The small gear on a wheel gearmotor drives the wheel's axle at half the motor's speed. Distances along the shaft are from the face of the motor's plate.

- Mating gear: 34 teeth, module 1.25, 20 degrees, 8 mm wide, from 4 to 12 mm. Its teeth are thinned by 0.1 mm.
- Centre distance 31.875 mm, held by a punched plate and a plastic frame; the pair should have 0.2 mm of backlash.
- Shaft: 8 mm with one flat, 3 mm from its axis, starting at 2.9 mm; the shaft ends at 15 mm. A clip groove will be cut to suit the gear.
- Screw heads round the shaft stand 1.7 mm high.
- Torque 2 N m at peak in both directions, 70 rpm.
- Closed, dry space, greased once.
- 6,000 a year.

Half the speed against 34 teeth means 17, and 1.25 x (17 + 34)/2 gives the 31.875 mm asked for. Seventeen is also about the fewest that a 20 degree tooth can have without being undercut.

At 2 N m the teeth carry 2/0.0106 = 188 N. Over the mating gear's 8 mm, with a form factor of 0.30, the root sees about 63 MPa, which is light work for sintered steel. Pressing and sintering also forms the D-shaped bore in the same stroke, with no broaching or keyway.

The bore is 8.12 mm with its flat at 3.06 mm, a sliding fit. At peak the flat is pressed with about 95 MPa.

I make the pinion 9 mm wide. It fills the shaft from the start of the flat to its mate's far face, where a clip holds it. Its teeth are thinned by 0.1 mm, which completes the backlash.

The part in build123d (millimetres):

```python
"""Pinion. Z runs along the shaft, from the pinion's end at the motor: Z = 0 is 3 mm from the face of the motor's plate."""

import math
from build123d import *

MODULE = 1.25
PINION_TEETH = 17
PINION_WIDTH = 9
BACKLASH = 0.2
SHAFT_D, SHAFT_FLAT = 8, 3


def polar(radius, degrees):
    return radius * math.cos(math.radians(degrees)), radius * math.sin(math.radians(degrees))


def involute(teeth):
    """A 20 degree spur gear's face, with a tooth on +X."""
    pitch = MODULE * teeth / 2
    base, tip, root = pitch * math.cos(math.radians(20)), pitch + MODULE, pitch - 1.25 * MODULE
    roll = lambda r: math.tan(math.acos(base / r)) - math.acos(base / r)
    half = lambda r: math.degrees((math.pi * MODULE / 2 - BACKLASH / 2) / (2 * pitch) + roll(pitch) - roll(max(r, base)))
    start, edges = max(base, root + 0.5), []
    radii = [start + (tip - start) * k / 4 for k in range(5)]
    for a in (k * 360 / teeth for k in range(teeth)):
        up, down = ([Vector(polar(r, a + s * half(r))) for r in radii] for s in (-1, 1))
        edges += [Edge.make_three_point_arc(*points) for points in (up[:3], up[2:], down[2:], down[:3])]
        edges += [Edge.make_line(up[-1], down[-1]), Edge.make_three_point_arc(down[0], polar(root, a + 180 / teeth), polar(start, a + 360 / teeth - half(start)))]
    return Face(Wire(edges))


def single_d(d, flat):
    with BuildSketch(mode=Mode.PRIVATE) as section:
        Circle(d / 2)
        with Locations((flat + d, 0)):
            Rectangle(2 * d, 2 * d, mode=Mode.SUBTRACT)
    return section.sketch.face()


with BuildPart() as pinion:
    extrude(involute(PINION_TEETH), PINION_WIDTH, dir=(0, 0, 1))
    extrude(single_d(SHAFT_D + 0.12, SHAFT_FLAT + 0.06), PINION_WIDTH, dir=(0, 0, 1), mode=Mode.SUBTRACT)

result = pinion.part
```
